This part joins a robot joint's gear to the moving link, leads cables through the joint and carries the output angle to an encoder at the back. Datum is the gear's front face.

In front, the link registers on 60 mm and needs a flat face. All twenty stations on a 54 mm circle, every 18° from 0°, are tapped M3 behind the gear. The link's screws use sixteen; those at 72°, 162°, 252° and 342° are free, and nothing there may stand above the face. The gear has a centring recess, 44.5 mm across and 1.2 deep. At 72° and 252° its front face also has notches, 6 mm wide, 3.5 deep and open to the rim. In each, an aluminium sleeve, 4.5 mm outside and 3.2 inside, stands round the screw, level with the face.

Behind, a 13 mm cable bundle passes through. A fast shaft surrounds it, with a 17.5 mm bore at its narrowest. A 17 × 23 × 4 bearing is centred 50 mm back, and the encoder hub's M1.6 set screws press at 59.6. The rear cover ends at 67.4. Load: 66 N m peak, 30 N m of tilt, 60 N. Make 1,500 a year.

Flange and tube are one piece of 7075 aluminium, turned from bar, so no joint can slip between flange and tube. Bore, bearing seat, pilot and rim are cut in one chucking.

The tube has to fit between a 13 mm bundle and a 17.5 mm shaft bore. I make it 15 mm inside and 16.98 outside: a wall of 1 mm, and 0.26 mm of air to the shaft. A shallow groove, 16.8 mm across, keeps the set screws' marks below the bearing's seat, so the tube still draws out.

The disc is 3 mm thick. At the four free stations, notches 6 mm wide and 2 mm deep take low screw heads below the face. They leave 1 mm under each head. At 2 kN of clamp force a 5 mm head presses on that web with 2,000 / (π/4 × (5² − 3.2²)) = 173 MPa. At 72° and 252° the web rests on the gear's sleeves, which press harder from behind: 2,000 / (π/4 × (4.5² − 3.2²)) = 254 MPa. That is about half the yield strength of 7075-T6, so the stronger alloy suits. The link's sixteen screws clamp through plain 3.2 mm holes and carry most of the torque.

The model, in FreeCAD:

```python
"""Output flange."""

import math
import FreeCAD as App
import Part
from FreeCAD import Vector

PILOT = 0.01  # the pilot's play in the gear's recess, on the diameter
FREE_JOURNAL = -0.02
EDGE = 0.3
LEAD_IN = 0.5
LENGTH, BODY_D, OUTPUT_D, BORE = 70.4, 80, 60, 15
FLANGE_H = 3
BORE_CHAMFER = 1
Z_FLANGE = LENGTH - FLANGE_H
OUTPUT_PCD, OUTPUT_STATIONS, OUTPUT_HOLE_D = 54, 20, 3.2
STATION_ANGLES = [k * 360 / OUTPUT_STATIONS for k in range(OUTPUT_STATIONS)]
NOTCH_ANGLES = STATION_ANGLES[4::5]
OUTPUT_ANGLES = [a for a in STATION_ANGLES if a not in NOTCH_ANGLES]
NOTCH_W = 6
NOTCH_MOUTH_R = 1
FLANGE_NOTCH_H = 2
TUBE_BEARING = (17, 23, 4, 19.2)  # 6703, sealed: it steadies the tube's end and closes the gap round the tube
TUBE_D = TUBE_BEARING[0]
SPLINE_RECESS_D = 44.5
Z_SET_SCREW = 7.8
TUBE_GROOVE_D = 16.8
TUBE_GROOVE_W = 2.5
FLANGE_PILOT_H, Z_TUBE_END = 1, 0.3
TUBE_SEAT = TUBE_D + FREE_JOURNAL


def turned(datum, outside, inside):
    """A turned piece's two contours, as rows (diameter, height, chamfer) from the bottom up, measured from its datum face."""
    return [[(row[0], row[1] - datum, row[2] if len(row) > 2 else 0) for row in rows] for rows in (outside, inside)]


OUTPUT_FLANGE = turned(
    Z_FLANGE,
    [(TUBE_SEAT, Z_TUBE_END, EDGE), (TUBE_SEAT, Z_SET_SCREW - TUBE_GROOVE_W / 2),
     (TUBE_GROOVE_D, Z_SET_SCREW - TUBE_GROOVE_W / 2), (TUBE_GROOVE_D, Z_SET_SCREW + TUBE_GROOVE_W / 2),
     (TUBE_SEAT, Z_SET_SCREW + TUBE_GROOVE_W / 2), (TUBE_SEAT, Z_FLANGE - FLANGE_PILOT_H, LEAD_IN),
     (SPLINE_RECESS_D - PILOT, Z_FLANGE - FLANGE_PILOT_H, EDGE), (SPLINE_RECESS_D - PILOT, Z_FLANGE),
     (OUTPUT_D, Z_FLANGE, EDGE), (OUTPUT_D, LENGTH)],
    [(BORE, Z_TUBE_END, EDGE), (BORE, LENGTH, BORE_CHAMFER)])


def polar(radius, angle):
    return radius * math.cos(math.radians(angle)), radius * math.sin(math.radians(angle))


def bolt_circle(pcd, angles, z=0):
    return [Vector(*polar(pcd / 2, angle), z) for angle in angles]


def corners(contours):
    """The corners of a turned piece's half section: up the outside, down the inside, chamfers cut."""
    outside, inside = contours
    rows = [(Vector(d / 2, 0, z), edge) for d, z, edge in outside + inside[::-1]]
    points = []
    for k, (point, edge) in enumerate(rows):
        neighbours = rows[k - 1][0], rows[(k + 1) % len(rows)][0]
        points += [point + (other - point).normalize() * edge for other in neighbours] if edge else [point]
    return points


def half_section(contours):
    points = corners(contours)
    return Part.Face(Part.makePolygon(points + points[:1]))


def flange_face():
    """The outline of the output's face: four screw notches, open to the rim, with their mouths rounded."""
    rim, half = OUTPUT_D / 2, NOTCH_W / 2
    pitch = 360 / len(NOTCH_ANGLES)
    # one side of a notch that opens along +x, from its round end out to the rim
    y = half + NOTCH_MOUTH_R
    centre = Vector(math.sqrt((rim - NOTCH_MOUTH_R) ** 2 - y ** 2), y, 0)
    on_side = centre - Vector(0, NOTCH_MOUTH_R, 0)
    on_rim = centre * (rim / (rim - NOTCH_MOUTH_R))
    middle = centre + ((on_side + on_rim) * 0.5 - centre).normalize() * NOTCH_MOUTH_R
    side = [Vector(OUTPUT_PCD / 2, half, 0), on_side, middle, on_rim]
    other_side = [Vector(p.x, -p.y, 0) for p in reversed(side)]
    next_notch = App.Rotation(Vector(0, 0, 1), pitch).multVec(other_side[0])
    outline = (other_side + [Vector(OUTPUT_PCD / 2 - half, 0, 0)] + side
               + [Vector(*polar(rim, pitch / 2), 0), next_notch])
    edges = []
    for angle in NOTCH_ANGLES:
        turn = App.Rotation(Vector(0, 0, 1), angle)
        p = [turn.multVec(point) for point in outline]
        edges += [
            Part.Arc(p[0], p[1], p[2]).toShape(),
            Part.LineSegment(p[2], p[3]).toShape(),
            Part.Arc(p[3], p[4], p[5]).toShape(),
            Part.LineSegment(p[5], p[6]).toShape(),
            Part.Arc(p[6], p[7], p[8]).toShape(),
            Part.Arc(p[8], p[9], p[10]).toShape(),
        ]
    return Part.Face(Part.Wire(edges))


flange = half_section(OUTPUT_FLANGE).revolve(Vector(0, 0, 0), Vector(0, 0, 1), 360)

z_notch = FLANGE_H - FLANGE_NOTCH_H
face = flange_face().translated(Vector(0, 0, z_notch)).extrude(Vector(0, 0, FLANGE_NOTCH_H))
notches = Part.makeCylinder(BODY_D / 2, FLANGE_NOTCH_H, Vector(0, 0, z_notch)).cut(face)
flange = flange.cut(notches).removeSplitter()

top = max(flange.Faces, key=lambda f: f.CenterOfMass.z)
flange = flange.makeChamfer(EDGE, top.OuterWire.Edges)

holes = [Part.makeCylinder(OUTPUT_HOLE_D / 2, FLANGE_H, p) for p in bolt_circle(OUTPUT_PCD, STATION_ANGLES)]
flange = flange.cut(holes)

# 90 degree countersinks: as deep as their radius
sink_r = OUTPUT_HOLE_D / 2 + EDGE
sinks = [Part.makeCone(0, sink_r, sink_r, p) for p in bolt_circle(OUTPUT_PCD, OUTPUT_ANGLES, FLANGE_H - sink_r)]
flange = flange.cut(sinks)

result = flange.removeSplitter()
Part.show(result)
```
